One flat carrier joins the traverse and lift of a small pneumatic press. Two a year. Origin: middle of its top face; x right, y back, in mm.

On top:
- bearing blocks at x ±205, M5 threads at ±14, ±23 from their centres
- flanged bushes at x ±260: body 19, flange 40, four M4 on a 29 circle; they must line up on their rods
- a drive slider 0.5 above, with 6 mm spacers, 8 long, hanging at (±8, ±15); it pushes but must carry nothing
- M5 air throttles at (54, 0) and (-82, 0), fed through to M5 fittings below; threads 3.5 long
- switches, M3: (82, -24), (82, -4), (70, 4), (70, 24)
- cable mast, M4: (-57, ±10)

Below: lift cylinder at x 30, M4 threads on an 18 square.

End stops, 4 below the top face, stand 410 apart; travel is 350. The cylinder pushes up with 100 N at worst.

The stops leave 410 - 350 = 60 mm for the carrier, and the bush flanges end at x ±280. That makes a flat bar of 560 x 60 mm. At 8 mm thick its edge is centred on the stops, and the two M5 threads in each air passage, 3.5 mm from either side, do not meet.

With 100 N near the middle of a 410 mm span the moment is about 10,000 N mm. Across two cylinder holes 51 mm of width is left: 10,000 / (51 x 8² / 6) = 18 MPa, which is low for aluminium 6061-T6.

The bar is sawn, and a router cuts the seats, the plain holes and the slider's pocket and spots the threads, so that all positions come from one set-up. The threads are tapped on a drill press, and the bar is anodised.

The bush seats are 19.2 mm, which leaves 0.1 mm all round for lining up. The spacers hang in 6.6 mm holes: they push on the hole's side, while the bar stays free in height. 100 N lifts the middle of a plain bar by 100 x 410³ / (48 x 69,000 x 60 x 8³ / 12) = 0.8 mm, which would press it on the slider, only 0.5 mm above. So its top has a pocket of 30 x 42 mm, 2 mm deep, under the slider, which measures 25 x 38 mm. That leaves 2.5 mm, enough for the guides to bend as well: these are 10 mm steel shafts, 512 mm long, and 50 N on each lifts them by 50 x 512³ / (48 x 210,000 x π x 10⁴ / 64) = 1.4 mm. With 0.1 mm more for the thinner middle, the bar rises 2.3 mm in all. The pocket raises the stress to about 33 MPa, which is still low.

The part in OpenSCAD (millimetres):

```openscad
// Crossbar. Its underside lies on z = 0, so the brief's origin, in the top face, is at z = 8.

$fn = 96;
eps = 0.01;

SIDES = [-1, 1];
CLEAR_M4 = 4.5;
CLEAR_M5 = 5.5;
DEPTH = 560;
SHAFT_X = 205;
TRAVEL = 350;
SLIDER_HOLES = [for (s = SIDES, k = SIDES) [s * 8, k * 15]];
DRIVER_HOLE = 6.6;
SLIDER_POCKET = [30, 42, 2];  // keeps the bar off the slider when it and the guides bend
SLIDER_POCKET_R = 3;
HOUSING_HOLES = [for (s = SIDES, k = SIDES) [s * 14, k * 23]];
FLANGE_PCD = 29;
BUSH_SEAT = 19.2;  // leaves room to line the flanged bushes up on their rods
FLANGE_HOLES = [for (s = SIDES, k = SIDES) [s * FLANGE_PCD / 2 * cos(45), k * FLANGE_PCD / 2 * sin(45)]];
STOP_BAR_T = 10;
STOP_BAR_Y = 55;
CROSSBAR = [560, 60, 8];
STOP_REACH = (DEPTH - TRAVEL - CROSSBAR[1]) / 2 - STOP_BAR_Y - STOP_BAR_T;
THROTTLE_HOLES = [[54, 0], [-82, 0]];
SWITCH_GAP = 2;
SWITCH_XS = [82, 70];
SWITCH_Y = CROSSBAR[1] / 2 + STOP_REACH - SWITCH_GAP;
SWITCH_HOLES = [[0, 14], [0, 34]];
SWITCH_THREADS = [for (i = [0, 1], h = SWITCH_HOLES) [SWITCH_XS[i], SIDES[i] * (SWITCH_Y - h[1])]];
MAST_X = -42;
MAST_HOLES = [for (k = SIDES) [-15, k * 10]];
LIFT_X = 30;
ROD_X = 260;
CYLINDER_HOLES = [for (s = SIDES, k = SIDES) [s * 9, k * 9]];

module holes(points, d) {
    for (p = points)
        translate(p) circle(d = d);
}

module bar_profile() {
    difference() {
        square([CROSSBAR[0], CROSSBAR[1]], center = true);
        for (s = SIDES) {
            translate([s * ROD_X, 0]) {
                circle(d = BUSH_SEAT);  // pilots of the LMF10 bushes
                holes(FLANGE_HOLES, 4);
            }
            translate([s * SHAFT_X, 0]) holes(HOUSING_HOLES, CLEAR_M5);
        }
        holes(SLIDER_HOLES, DRIVER_HOLE);
        translate([LIFT_X, 0]) holes(CYLINDER_HOLES, CLEAR_M4);
        holes(THROTTLE_HOLES, 5);  // M5 air passages
        translate([MAST_X, 0]) holes(MAST_HOLES, 4);
        holes(SWITCH_THREADS, 3);
    }
}

module slider_pocket() {
    translate([0, 0, CROSSBAR[2] - SLIDER_POCKET[2]])
        linear_extrude(SLIDER_POCKET[2] + eps)
            offset(r = SLIDER_POCKET_R)
                square([SLIDER_POCKET[0] - 2 * SLIDER_POCKET_R, SLIDER_POCKET[1] - 2 * SLIDER_POCKET_R], center = true);
}

difference() {
    linear_extrude(CROSSBAR[2]) bar_profile();
    slider_pocket();
}
```
